A lift's linear actuator hangs between pairs of side plates on two 12 mm pins, one through each of its eyes. These spacers sit on the pins, one on each side of an eye, and keep the actuator in the middle.

Take the eye's side face as the datum. At the rear eye the plate's inner face is 36.5 mm away, at the rod's eye 36.25 mm. One size should serve both. The eyes turn slowly on their pins, by little more than a quarter turn at most, and nobody greases them. Soil and water get in. The only load is the 0.9 kg actuator leaning sideways on a slope, less than 10 N along the pin.

Each robot takes four, so 80 a year.

With under 10 N to carry, what counts is that the spacer slides dry, stands water and doesn't wear the pin. Acetal does all three and turns cleanly.

The narrower gap of 36.25 mm sets the length: 36 mm leaves 0.25 mm of play at the rod and 0.5 mm at the rear eye, so neither is pinched and one part serves both.

The bore is 12.4 mm, loose enough for the 12 mm pin to pass with some grit on it. The outside is 16 mm, a stock rod size, which leaves a wall of 1.8 mm. The part is drilled and parted off, with nothing else to machine. A mould wouldn't pay at 80 a year.

The model, in CadQuery:

```python
"""Eye spacer."""

import cadquery as cq

PIN_D = 12
EYE_SPACER = 36

EYE_SPACER_SIZE = (16, PIN_D + 0.4, EYE_SPACER)


def make_washer(bore, outside, thickness):
    return cq.Workplane("XY").circle(outside / 2).circle(bore / 2).extrude(thickness)


def make_eye_spacer():
    outside, bore, length = EYE_SPACER_SIZE
    return make_washer(bore, outside, length)


result = make_eye_spacer()
```
